Roof of a small acrobatic quadcopter: it closes the body and carries the battery. Datum: frame centre, x right, y forward, mm.

- Eight M3 posts below, screwed from above: (±13.5, 75.7), (±16.26, 27.75), (±16.87, -28.25), (±16, -79.3)
- Tabs from 2 mm upright plates, 1.9 deep: 6 long at x = ±12, y = 36 and 67; 5 long at x = 0, y = -56 and -71.8. None may stand proud
- A 20 mm strap round the battery passes under the plate near y = 0 and pulls up with 130 N in a crash
- A camera pivots at y = 65, 12 below the plate, and its lens tilts upwards
- A 3 mm foam pad, stuck on top from y = -68 to 29, carries the battery above the post screws' heads, which stand 1.65 high
- Two cable ties at the tail, for aerials
- Propeller discs of 127 at (±92.5, ±72.5), to be cleared by 5
- Light, cheap, used outdoors; 800 a year

The strap decides the middle of this plate. Two long windows leave a web 13.6 mm wide between them, and the strap goes under it. Taking the web as 40 mm long with its ends held, 130 N gives 130 x 40 / 8 = 650 N mm. On 13.6 x 2² / 6 = 9.1 mm³ that is 72 MPa, which 2 mm phenolic laminate should carry; a pull test has to confirm it.

The outline is slim between 4 mm lobes round the posts, which keeps it clear of the propellers. A hollow in the front edge reaches back to y = 64.2, so the lens can look up past the plate.

All cuts are routed in one set-up. The tab slots are 2.1 mm wide, with round ends that hold the tabs' corners. The tabs end 0.1 mm under the surface, so the pad can lie flat, and the battery on it. Two slots of 5 x 2.2 mm take the ties, and further windows save weight.

The part in build123d (millimetres):

```python
"""Top plate."""

from math import asin, atan2, cos, degrees, hypot, sin, sqrt
from build123d import *

PLATE_T = 2
M3_CLEAR = 3.2
SLOT_W = PLATE_T + 0.1  # takes a plate's tab or edge; the sheet is within 0.05 of its size
TAB_PLAY = 0.05  # between a tab's corners and each round end of its slot
MOTOR_SPAN, MOTOR_BASE = 185, 145
SMALL_STACK = 20
CLAMP_PITCH = 16.5
INNER_SCREW = Vector(SMALL_STACK / 2, SMALL_STACK / 2)
MOTOR = Vector(MOTOR_SPAN / 2, MOTOR_BASE / 2)
ARM_WAY = (MOTOR - INNER_SCREW).normalized()
ARM_ANGLE = degrees(atan2(ARM_WAY.Y, ARM_WAY.X))
OUTER_SCREW = INNER_SCREW + ARM_WAY * CLAMP_PITCH
FOOT_REACH = 10.4
FRONT_FOOT_ANGLE, REAR_FOOT_ANGLE = 131.5, ARM_ANGLE + 90
FRONT_POST = Vector(13.5, 75.7)
FRONT_MIDDLE_POST = OUTER_SCREW + Vector(FOOT_REACH, 0).rotate(Axis.Z, FRONT_FOOT_ANGLE)
REAR_MIDDLE_POST = Vector(OUTER_SCREW.X, -OUTER_SCREW.Y) + Vector(FOOT_REACH, 0).rotate(Axis.Z, -REAR_FOOT_ANGLE)
REAR_POST = Vector(16, -79.3)
POSTS = [FRONT_POST, FRONT_MIDDLE_POST, REAR_MIDDLE_POST, REAR_POST]
CAMERA_GAP = 22  # the standard 22 mm mini camera; a 19 mm micro camera goes in with its own 22 mm adapter
CAMERA_X = (CAMERA_GAP + PLATE_T) / 2
CAMERA_TABS, CAMERA_TAB_L = (36, 67), 6
SPINE_TAB_L = 5
SPINE_TOP_TABS = (-71.8, -56)  # the front one lies under the pad
TIE_X, TIE_Y, TIE_L, TIE_W = 5.6, -77, 5, 2.2
LOBE_R = 4
TOP_SIDE = 15.9


def lobe(centre, r=LOBE_R):
    return (centre.X, centre.Y, r)


def waist(x, y, r):
    """A hollow in the right edge, deepest at x, y."""
    return (x + r, y, -r)


def front_bay(y, r):
    return (0, y + r, -r)


def rear_bay(y, r):
    return (0, y - r, -r)


TOP_HALF = [rear_bay(-79.9, 32), lobe(REAR_POST), waist(TOP_SIDE, -58, 48), waist(TOP_SIDE, -39, 9), lobe(REAR_MIDDLE_POST),
            waist(18.2, 0, 130), lobe(FRONT_MIDDLE_POST), waist(TOP_SIDE, 44, 26), waist(TOP_SIDE, 60, 60), lobe(FRONT_POST),
            front_bay(64.2, 7.5)]
STRAP_WINDOW_INNER = [(8.8, 14.2, 2), (8.8, -14.2, 2)]  # the same in top plate and pad
TOP_DIAMOND = [(0, 22, 1), (8.1, 28.4, 1), (0, 42.3, 1)]
TOP_WINDOWS = [[(8, 45.8, 2), (8.1, 56.6, 1.9), (5.1, 49.3, 1.2)],
               [(12.7, -19.2, 1), waist(12.8, 0, 170), (12.7, 19.2, 1), *STRAP_WINDOW_INNER],
               [(3.9, -47.5, 1), (9, -31.8, 1), (3.9, -27.5, 1)],
               [(10.9, -74.2, 1.2), (11.1, -54.2, 1), (6.1, -67, 1)]]
SIDES = (1, -1)


def outline(circles):
    """The sketch inside a string that is drawn tight along the circles."""
    spans = []
    for (x0, y0, r0), (x1, y1, r1) in zip(circles, circles[1:] + circles[:1]):
        heading = atan2(y1 - y0, x1 - x0) + asin((r0 - r1) / hypot(x1 - x0, y1 - y0))
        outward = Vector(sin(heading), -cos(heading))
        spans.append((Vector(x0, y0) + outward * r0, Vector(x1, y1) + outward * r1))
    with BuildSketch() as sketch:
        with BuildLine():
            for (start, end), (onward, _) in zip(spans, spans[1:] + spans[:1]):
                Line(start, end)
                TangentArc(end, onward, tangent=end - start)
        make_face()
    return sketch.sketch


def whole(half):
    """A right half and its mirror image."""
    return half + [(-x, y, r) for x, y, r in half[::-1] if x]


def window_pairs(windows):
    """Right-hand windows and their mirror images."""
    with BuildSketch() as sketch:
        for window in windows:
            add(outline(window))
        mirror(about=Plane.YZ)
    return sketch.sketch


def pairs(*points):
    return [(side * p.X, p.Y) for p in points for side in SIDES]


def tab_slots(places, tab_length):
    """Lengthwise slots. A tab's corners stand in the round ends, which hold it fore and aft."""
    into_end = sqrt(SLOT_W ** 2 - PLATE_T ** 2) / 2
    with BuildSketch() as sketch:
        with Locations(*places):
            SlotCenterToCenter(tab_length + 2 * (TAB_PLAY - into_end), SLOT_W, rotation=90)
    return sketch.sketch


def camera_slots():
    return tab_slots([(side * CAMERA_X, y) for side in SIDES for y in CAMERA_TABS], CAMERA_TAB_L)


with BuildPart() as plate:
    with BuildSketch():
        add(outline(whole(TOP_HALF)))
        add(outline(whole(TOP_DIAMOND)), mode=Mode.SUBTRACT)
        add(window_pairs(TOP_WINDOWS), mode=Mode.SUBTRACT)
        add(camera_slots(), mode=Mode.SUBTRACT)
        add(tab_slots([(0, y) for y in SPINE_TOP_TABS], SPINE_TAB_L), mode=Mode.SUBTRACT)
        with Locations(*pairs(Vector(TIE_X, TIE_Y))):
            SlotOverall(TIE_L, TIE_W, mode=Mode.SUBTRACT)
    extrude(amount=PLATE_T)
    with Locations(*pairs(*POSTS)):
        Hole(M3_CLEAR / 2)

result = plate.part
```
